A lifting drive stands off its carriage plate on three walls, set in a U round the pinion and open toward the rack. Please design the wall; we use 36 a year.

It bridges 161 mm between the reducer's mounting plate, to which it is joined for good, and the carriage plate, from which it must come off and return to the same place. The carriage plate is 24.5 mm thick. For each wall it has two holes for M12 screws, 60 mm apart, with a 10 mm dowel hole midway.

The pinion is 81 mm across its tips. The two parallel walls have their mid-planes 87.5 mm from its axis, and the third fits between them. The teeth push with up to 12 kN, 121 mm from the carriage plate, so one wall is pulled with 12 x 121 / 175 = 8.3 kN.

All three walls can be one part if it is 150 mm long and 25 mm thick: two walls with mid-planes 175 mm apart then leave exactly 150 mm for the third. Their inner faces are 75 mm from the axis, well clear of the pinion's 40.5 mm.

I saw it from bright S235 bar and weld it to the mounting plate. The three feet are then ground in one pass, because welding pulls them out of plane, and tapped and reamed afterwards. Finished height is 161 mm.

The pull of 8.3 kN gives 2.2 MPa in the wall and 4.2 kN for each M12 screw. The 12 kN also push the walls sideways, and that loads them more. If one wall took it all along its 150 mm, its foot would bend with 12 x 161 = 1930 N m, which is 21 MPa. The foot would tip about its end, 45 and 105 mm from the screws, and pull the outer one with 1930 x 105 / (45² + 105²) = 15.5 kN. With the pull that makes 23 MPa and 20 kN. S235 of this thickness yields at 225 MPa, and an M12 screw of class 8.8 is tightened to about 40 kN, so both hold. The threads are 24 mm deep, two diameters, in blind holes. A reamed 10 mm hole, 20 mm deep, takes the dowel that brings the drive back to its place.

CAD program (CadQuery, mm):

```python
"""Lift standoff. Its welded end, on the mounting plate, is at z = 0; its foot, on the carriage plate, is at the top."""

import cadquery as cq


def row(count, pitch, middle=0):
    return [middle + (k - (count - 1) / 2) * pitch for k in range(count)]


PITCH = {4: 0.7, 5: 0.8, 6: 1, 8: 1.25, 10: 1.5, 12: 1.75, 16: 2, 20: 2.5}
GROUND = 0.5  # what grinding takes off the carriage plate, and off the beam that carries its rails
BEAM_Y = 270
TRACK_Y = BEAM_Y + GROUND
RUNNER_H = 55
HEAD_Y = -53
CARRIAGE_T = 25 - GROUND
CARRIAGE_BACK = TRACK_Y - RUNNER_H - HEAD_Y
CARRIAGE_FACE = CARRIAGE_BACK - CARRIAGE_T
Z_DRIVE_Y = 63
MOUNT_T = 20
STANDOFF_L = 150
STANDOFF_T = 25
STANDOFF_SCREWS = row(2, 60)
Z_STANDOFF = CARRIAGE_FACE - Z_DRIVE_Y - MOUNT_T


def blind_thread(size, depth):
    """A tapped hole, its core drilled three pitches deeper and ending in the drill's point."""
    core, deep = round(size - PITCH[size] + 0.01, 1), depth + 3 * PITCH[size]
    return (
        cq.Workplane("XZ")
        .polyline([
            (0, 0),
            (size / 2, 0),
            (size / 2, -depth),
            (core / 2, -depth),
            (core / 2, -deep),
            (0, -deep - 0.3 * core),
        ])
        .close()
        .revolve(360, (0, 0), (0, 1))
    )


def blind_fit(d, depth):
    """A reamed hole that ends in the drill's point."""
    return (
        cq.Workplane("XZ")
        .polyline([(0, 0), (d / 2, 0), (d / 2, -depth), (0, -depth - 0.3 * d)])
        .close()
        .revolve(360, (0, 0), (0, 1))
    )


high = Z_STANDOFF

result = cq.Workplane("XY").box(STANDOFF_L, STANDOFF_T, high, centered=(True, True, False))
for x in STANDOFF_SCREWS:
    result = result.cut(blind_thread(12, 24).translate((x, 0, high)))
result = result.cut(blind_fit(10, 20).translate((0, 0, high)))
```
